Design the sprung part that presses a brake liner on a fixed drum in a belt tensioner and drags it round with the arm. Drag must be clearly higher when the arm is lifted (anticlockwise from above) than on its return, without backlash. The liner is an open ring, 34 mm outside, from 33 to 52.5 mm above the engine face. Six studs of 4.1 mm stand on it at 39 mm height, 25° apart, from 130° to 255° clockwise of the arm spring's end. That end is a radial face of 6 mm square wire, 22 to 28 mm from the axis and 49 to 55 mm high. It pushes clockwise with up to 1,400 N towards a tab on the arm, and your part may be clamped between them. The next turn of wire tops out just under 49 mm; the ceiling is at 60 mm. Yearly need: 150,000.

A band brake gives the unequal drag by itself. Pulled at its leading end it wraps tighter; pushed, it eases. I stamp it from 1.5 mm hard spring-steel strip, 26 mm wide, and wrap it 305° round the liner.

The leading end bends out into a hook that lies flat between wire and tab. The spring's own force clamps it there, which removes backlash. The hook is 10 mm wide, from 49 to 59 mm, to fit between the next turn of wire and the ceiling. It widens into the band on a 12 mm radius, so there is no notch at its root. The bend's inner radius is 6 mm, four thicknesses, which hard strip needs.

The band is rolled 18° tighter than it sits. That grips with about 5 N m of bending moment, at 5,000 x 6 / (26 x 1.5²) = 513 MPa away from the holes. Six 4.5 mm holes take the liner's studs.

CAD program (FreeCAD, mm):

```python
"""Damping shoe. A spring band round the drum. Its hook is clamped between the wire's end and the arm's tab, so it has no backlash."""

from math import asin, cos, degrees, hypot, radians, sin
import FreeCAD as App
import Part
from FreeCAD import Vector

DRUM_R = 15.5
WIRE = 6
COIL_R = 25
BAND_T = 1.5
BAND_Z = (33, 59)
BAND_WRAP = 305
PAD_T = 1.5
HOOK_R = 6
HOOK_FLAT = 6
HOOK_W = 10
HOOK_BLEND = 12
PLUGS = 6
PLUG_D = 4.5
PLUG_ANGLE = -130
PLUG_PITCH = 25
PLUG_Z = 39
COIL_OUT = COIL_R + WIRE / 2
BAND_R = DRUM_R + PAD_T
HOOK_Y, HOOK_AT = -BAND_T - HOOK_R, hypot(BAND_R + BAND_T + HOOK_R, HOOK_FLAT)  # centre of the hook's bend
HOOK_ANGLE = degrees(asin(HOOK_FLAT / HOOK_AT) - asin(HOOK_Y / HOOK_AT))
HOOK_X = HOOK_AT * cos(asin(HOOK_Y / HOOK_AT))


def polar(radius, angle, centre=Vector(0, 0, 0)):
    """The point at that radius and angle from the centre."""
    return centre + Vector(radius * cos(radians(angle)), radius * sin(radians(angle)), 0)


low, top = BAND_Z
outer_r = BAND_R + BAND_T
bend = Vector(outer_r + HOOK_R, HOOK_FLAT, 0)
bend_end = 90 + HOOK_ANGLE
bend_middle = (180 + bend_end) / 2
tip = COIL_OUT - HOOK_X

# The band is drawn with the hook's flat at +x, then turned into place
inner = [
    polar(BAND_R, -BAND_WRAP),
    Vector(BAND_R, 0, 0),
    Vector(BAND_R, HOOK_FLAT, 0),
    polar(HOOK_R + BAND_T, bend_end, bend),
]
outer = [
    polar(outer_r, -BAND_WRAP),
    Vector(outer_r, 0, 0),
    Vector(outer_r, HOOK_FLAT, 0),
    polar(HOOK_R, bend_end, bend),
]
inner_tip = polar(tip, HOOK_ANGLE, inner[3])
outer_tip = polar(tip, HOOK_ANGLE, outer[3])
outline = [
    Part.Arc(inner[0], polar(BAND_R, -BAND_WRAP / 2), inner[1]),
    Part.LineSegment(inner[1], inner[2]),
    Part.Arc(inner[2], polar(HOOK_R + BAND_T, bend_middle, bend), inner[3]),
    Part.LineSegment(inner[3], inner_tip),
    Part.LineSegment(inner_tip, outer_tip),
    Part.LineSegment(outer_tip, outer[3]),
    Part.Arc(outer[3], polar(HOOK_R, bend_middle, bend), outer[2]),
    Part.LineSegment(outer[2], outer[1]),
    Part.Arc(outer[1], polar(outer_r, -BAND_WRAP / 2), outer[0]),
    Part.LineSegment(outer[0], inner[0]),
]
band = Part.Face(Part.Wire([curve.toShape() for curve in outline])).extrude(Vector(0, 0, top - low))
band.translate(Vector(0, 0, low))

under_hook = Part.makeBox(20, 20, top - HOOK_W - low, Vector(COIL_R - 10, 0, low))
blend_edges = [
    edge
    for edge in under_hook.Edges
    if all(abs(v.Y) < 1e-6 and abs(v.Z - (top - HOOK_W)) < 1e-6 for v in edge.Vertexes)
]
under_hook = under_hook.makeFillet(HOOK_BLEND, blend_edges)
band = band.cut(under_hook)
band.rotate(Vector(0, 0, 0), Vector(0, 0, 1), -HOOK_ANGLE)

# The band's holes. They lie close together, so that they also meet in the free band.
plug_l = 2.1 * BAND_T
for i in range(PLUGS):
    plug = Part.makeCylinder(PLUG_D / 2, plug_l, Vector(BAND_R - plug_l / 2, 0, PLUG_Z), Vector(1, 0, 0))
    plug.rotate(Vector(0, 0, 0), Vector(0, 0, 1), PLUG_ANGLE - i * PLUG_PITCH)
    band = band.cut(plug)

result = band.removeSplitter()
Part.show(result)
```
